The arm unit of an air-driven glove has a small ABS chamber where its air lines meet. Its open underside needs a closure that also carries four of the lines. We build 20,000 units a year.

Take the datum at the middle of the chamber's rim, with x along it and z into the chamber. The rim is 29 x 9 mm with round ends. The opening inside it is 26.6 x 6.6 mm. The lines leave straight down, in this order along x: the outlet hose (6 mm outside, 4 mm bore), then three tubes (5 mm outside, 3 mm bore) to the relief valve, the pressure sensor and the vent valve. The relief valve is 7.4 mm in diameter and the vent valve 10 mm, and both hang at the same level, 18 mm under the lid's plate. The sensor's tube bends out sideways above them.

Pressure reaches 120 kPa and vacuum -70 kPa. The joint is never opened again and must stay tight. Nothing may stick out past the rim's outline.

At 120 kPa, air pushes on the 166 mm² opening with 20 N. The lid is ABS like the chamber, so the two can be welded ultrasonically. The rim offers 77 mm² of joint, which puts the weld at about 0.3 MPa. If the plate met the rim flat on flat, though, it would melt unevenly, and such a weld can't be relied on to be tight. So the plate has an energy director: a pointed ridge 0.3 mm high and 0.6 mm wide at its foot, all round over the middle of the rim's 1.2 mm wall. It melts first and spreads over the wall. Even if only the 39 mm² under its foot were welded, the stress would stay under 0.6 MPa.

The plate is 29 x 9 mm and 1.2 mm thick. A lip 1 mm high stands 0.05 mm inside the opening and centres the lid while it is welded.

Four barbs, each 7 mm long, are moulded on. The hose's ridge is 4.8 mm and the tubes' are 3.8 mm, so each line is stretched tight. Their pitch is 6.8 mm. The stretched hose swells to about 6.6 mm and a tube to 5.5 mm, so even those two keep 0.7 mm between them. The relief and vent valves hang 13.6 mm apart, where their bodies need 8.7. The 4.9 mm left between them is too little for the sensor's 5 mm tube, so that one bends aside in the 11 mm between its barb's tip and the valves; it passes the vent valve once it is more than 3.2 mm out of the row. Two jaws in the mould form the barbs.

The model, in CadQuery:

```python
"""Air tee lid."""

import math
import cadquery as cq

PIN_SLOPE = math.tan(math.radians(0.55))
FIT = 0.1
TUBE_BARB, HOSE_BARB, BARB_L = (3.4, 3.8, 1.5), (4.4, 4.8, 2.5), 7
BARB_LEAD, BARB_LEAD_L = 0.7, 0.8  # a barb's tip tapers by so much, to 0.3 under the tube's bore
TROUGH_W = 9
TROUGH_WALL = 1.2
RIB_T = 1.2
TEE_L = 29
TEE_PITCH = 6.8
DIRECTOR_W, DIRECTOR_H = 0.6, 0.3  # energy director, as moulded


def turned(profile):
    """A round body about z from its (radius, z) outline."""
    return cq.Workplane("XZ").polyline(profile).close().revolve(360, (0, 0), (0, 1))


def barb_outline(size, z, way=1):
    """From the root of a hose barb at z to its tip."""
    shank, ridge, _ = size
    return [(shank / 2, z), (shank / 2, z + way * BARB_L / 2), (ridge / 2, z + way * BARB_L / 2), (shank / 2, z + way * (BARB_L - BARB_LEAD_L)),
            ((shank - BARB_LEAD) / 2, z + way * BARB_L)]


def barb(size):
    return turned([(0, -TROUGH_WALL), *barb_outline(size, -TROUGH_WALL, -1), (0, -TROUGH_WALL - BARB_L)])


def bore(size, depth):
    """The way through a barb, from its tip and on past its root; it narrows by its pin's draft."""
    tip = -TROUGH_WALL - BARB_L
    return turned([(0, tip), (size[2] / 2, tip), (size[2] / 2 - depth * PIN_SLOPE, tip + depth), (0, tip + depth)])


def energy_director(length, width):
    """A pointed ridge on z = 0, all round a slot of that size; it melts in the weld."""
    x, y = (length - width) / 2, width / 2
    ridge = cq.Sketch().polygon([(y - DIRECTOR_W / 2, 0), (y + DIRECTOR_W / 2, 0), (y, DIRECTOR_H), (y - DIRECTOR_W / 2, 0)])
    end = cq.Workplane("YZ", origin=(x, 0, 0)).placeSketch(ridge).revolve(180, (0, 0), (0, -1))
    half = cq.Workplane("YZ", origin=(x, 0, 0)).placeSketch(ridge).extrude(-2 * x).union(end)
    return half.union(half.rotate((0, 0, 0), (0, 0, 1), 180))


TEE_BARBS = {name: ((k - 1.5) * TEE_PITCH, TUBE_BARB if k else HOSE_BARB) for k, name in enumerate(("outlet", "relief", "sensor", "vent"))}
length = TEE_L
width = TROUGH_W
radius = TROUGH_W / 2 - FIT
trough_l = TEE_L
barbs = TEE_BARBS.values()

lid = cq.Workplane("XY").rect(length, width).extrude(-TROUGH_WALL).edges("|Z").fillet(radius)
rib = (
    cq.Workplane("XY")
    .slot2D(trough_l - 2 * (TROUGH_WALL + FIT / 2), TROUGH_W - 2 * (TROUGH_WALL + FIT / 2))
    .slot2D(trough_l - 2 * (TROUGH_WALL + RIB_T + FIT / 2), TROUGH_W - 2 * (TROUGH_WALL + RIB_T + FIT / 2))
    .extrude(1)
)
lid = lid.union(rib)
lid = lid.union(energy_director(trough_l - TROUGH_WALL, TROUGH_W - TROUGH_WALL))  # over the middle of the rim's wall
for x, size in barbs:
    lid = lid.union(barb(size).translate((x, 0, 0)))
    lid = lid.cut(bore(size, BARB_L + 2 * TROUGH_WALL).translate((x, 0, 0)))

result = lid
```
